- Job: one side of the open bay that joins a satellite's camera plate to its platform.
- Datum: the camera plate's upper face is height 0, the platform wall's outer face is depth 0, and widths run from the middle.
- Platform wall: 400 mm wide and 20 mm thick, lower edge at height 192. M5 threads behind it are reached through holes at height 202, at ±75 and ±130.
- Camera plate: M5 screws come up through it at ±50 and ±150, 10 mm inside depth 0.
- Room: a folded solar wing lies 10 mm outside depth 0 from height 120 upward; the cameras begin 20 mm inside it.
- Load: 30 kg of payload at 10 g, shared by two such sides, gives 1.5 kN of shear in the wall's plane.
- Vacuum; low mass matters.
- Number: 12 a year.

Shear in its own plane asks for a thin web that doesn't buckle. The wall is milled from 6061-T6 plate: 11 mm deep, with triangular pockets of 9 mm that leave a 2 mm web and 2.5 mm ribs at 32 mm pitch. The web's mean shear is only 1,500 / (400 x 2) = 1.9 MPa. The pockets' 2.5 mm corners suit a 5 mm cutter. The rib nodes have blind 3 mm holes.

At the top a 3 mm lip lies over the platform wall and takes four M5 screws. With low heads it stays clear of the folded wing. A 200 mm wide tab rises from its middle.

The foot is 18 mm thick over 20 mm of height, because the plate's screws enter its edge. Their threads lie 13 mm behind the outer face, which leaves 1.5 mm of metal to the pockets and 2.5 mm to the inner face. The wall is anodised.

The model, in FreeCAD:

```python
"""Side isogrid wall."""

import math
import FreeCAD as App
import Part
from FreeCAD import Vector

PITCH = {2: 0.4, 3: 0.5, 4: 0.7, 5: 0.8, 6: 1, 6.35: 0.907, 8: 1.25, 10: 1}
TAP_DRILL = {2: 1.6, 3: 2.5, 4: 3.3, 5: 4.2, 6: 5, 6.35: 5.5, 8: 6.8, 10: 9}
CLEAR = {2: 2.4, 3: 3.4, 4: 4.5, 5: 5.5, 6: 6.6}
THREAD_DEPTH = {2: 5, 3: 8, 4: 12.5, 5: 13.5, 6: 14}
CORE_Y = 400
FRAME_Z, FRAME_T = 372, 20
POCKET_R = 6.5
WALL_T = 20
LOW_ROW = FRAME_Z + FRAME_T / 2
SIDE_SCREW_Y = (-130, -75, 75, 130)
SHORT_ROW = (-150, -50, 50, 150)
EARTH_Z, LIP_T = 160, 3
BAY_Z = EARTH_Z + WALL_T
BAY_H = FRAME_Z - BAY_Z
GRID_T, GRID_DEPTH, GRID_FOOT_T, GRID_FOOT_H, GRID_SCREW_IN = 11, 9, 18, 20, 13
GRID_PITCH, GRID_ROW, GRID_ROWS, GRID_RIB, GRID_R = 32, 28, 6, 2.5, 2.5
GRID_BASE, GRID_MARGIN, GRID_SHIFT, NODE_D, NODE_DEPTH = 10, 8, 8, 3, 6
SIDE_LIP_H = 20
LIP_R = 10
TAB_W = 200
TAB_H = 40

DOWN = Vector(0, 0, -1)


def drill(points, d, depth, way=DOWN):
    """Holes that go in from each point along way."""
    return [Part.makeCylinder(d / 2, depth, point, way) for point in points]


def tap(points, d, depth=None, way=DOWN):
    """Blind threads, drilled three pitches deeper."""
    depth = depth or THREAD_DEPTH[d]
    return drill(points, d, depth, way) + drill(points, TAP_DRILL[d], depth + round(3 * PITCH[d], 1), way)


def polygon(points):
    corners = [Vector(x, y, 0) for x, y in points]
    return Part.Face(Part.makePolygon(corners + corners[:1]))


def rounded(points, radii, thickness):
    """A plate below z = 0 whose corners have these radii."""
    plate = polygon(points).extrude(DOWN * thickness)
    for (x, y), radius in zip(points, radii):
        if radius:
            middle = Vector(x, y, -thickness / 2)
            plate = plate.makeFillet(radius, [e for e in plate.Edges if e.CenterOfMass.distanceToPoint(middle) < 0.01])
    return plate


def mirrored(points):
    """The right half of an outline, and its left half after it."""
    return [*points, *[(-x, y) for x, y in reversed(points)]]


def grid_nodes(row, half):
    first = GRID_SHIFT * (1 if row % 2 else -1) + GRID_PITCH / 2
    return [x for k in range(-9, 9) if abs(x := first + k * GRID_PITCH) < half + GRID_PITCH / 2]


def grid_cells(half):
    """The path of the corner radius round each triangular pocket; those at the ends are cut off square."""
    inset, limit, cells = GRID_RIB / 2 + GRID_R, half - GRID_MARGIN - GRID_R, []
    height = GRID_ROW - 3 * inset
    spread = height * GRID_PITCH / GRID_ROW / 2
    for row in range(GRID_ROWS):
        low = GRID_BASE + row * GRID_ROW
        for line, base, way in ((row + 1, low + inset, 1), (row, low + GRID_ROW - inset, -1)):
            for x in grid_nodes(line, half):
                corners, cell = [(x - way * spread, base), (x + way * spread, base), (x, base + way * height)], []
                for (x0, y0), (x1, y1) in zip(corners, corners[1:] + corners[:1]):
                    if abs(x0) <= limit:
                        cell.append((x0, y0))
                    if (abs(x0) <= limit) != (abs(x1) <= limit):
                        edge = math.copysign(limit, x)
                        cell.append((edge, y0 + (y1 - y0) * (edge - x0) / (x1 - x0)))
                if cell and max(p[0] for p in cell) - min(p[0] for p in cell) > 2:
                    cells.append(cell)
    return cells


def isogrid(length, lip, foot_screws, lip_screws):
    """The outer face is z = 0 and the foot y = 0; the lip lies over the platform's wall, so the brief's depth 0 is z = -3 and its height is y."""
    nodes = [Vector(x, GRID_BASE + row * GRID_ROW, 0) for row in range(1, GRID_ROWS) for x in grid_nodes(row, length / 2) if abs(x) < length / 2 - 2 * GRID_MARGIN]
    wall = lip
    for height, thickness in ((BAY_H, GRID_T), (GRID_FOOT_H, GRID_FOOT_T)):
        wall = wall.fuse(Part.makeBox(length, height, thickness, Vector(-length / 2, 0, -thickness)))
    wall = wall.removeSplitter()
    wall = wall.cut([polygon(cell).makeOffset2D(GRID_R).extrude(DOWN * GRID_DEPTH) for cell in grid_cells(length / 2)])
    holes = drill(nodes, NODE_D, NODE_DEPTH)
    holes += drill([Vector(x, LOW_ROW - BAY_Z, 0) for x in lip_screws], CLEAR[5], LIP_T)
    holes += tap([Vector(x, 0, -GRID_SCREW_IN) for x in foot_screws], 5, way=Vector(0, 1, 0))
    return wall.cut(holes).removeSplitter()


half = [(CORE_Y / 2, 0), (CORE_Y / 2, BAY_H + SIDE_LIP_H), (TAB_W / 2, BAY_H + SIDE_LIP_H), (TAB_W / 2, BAY_H + TAB_H)]
radii = [0, LIP_R, POCKET_R, LIP_R]

result = isogrid(CORE_Y, rounded(mirrored(half), radii + radii[::-1], LIP_T), SHORT_ROW, SIDE_SCREW_Y)
Part.show(result)
```
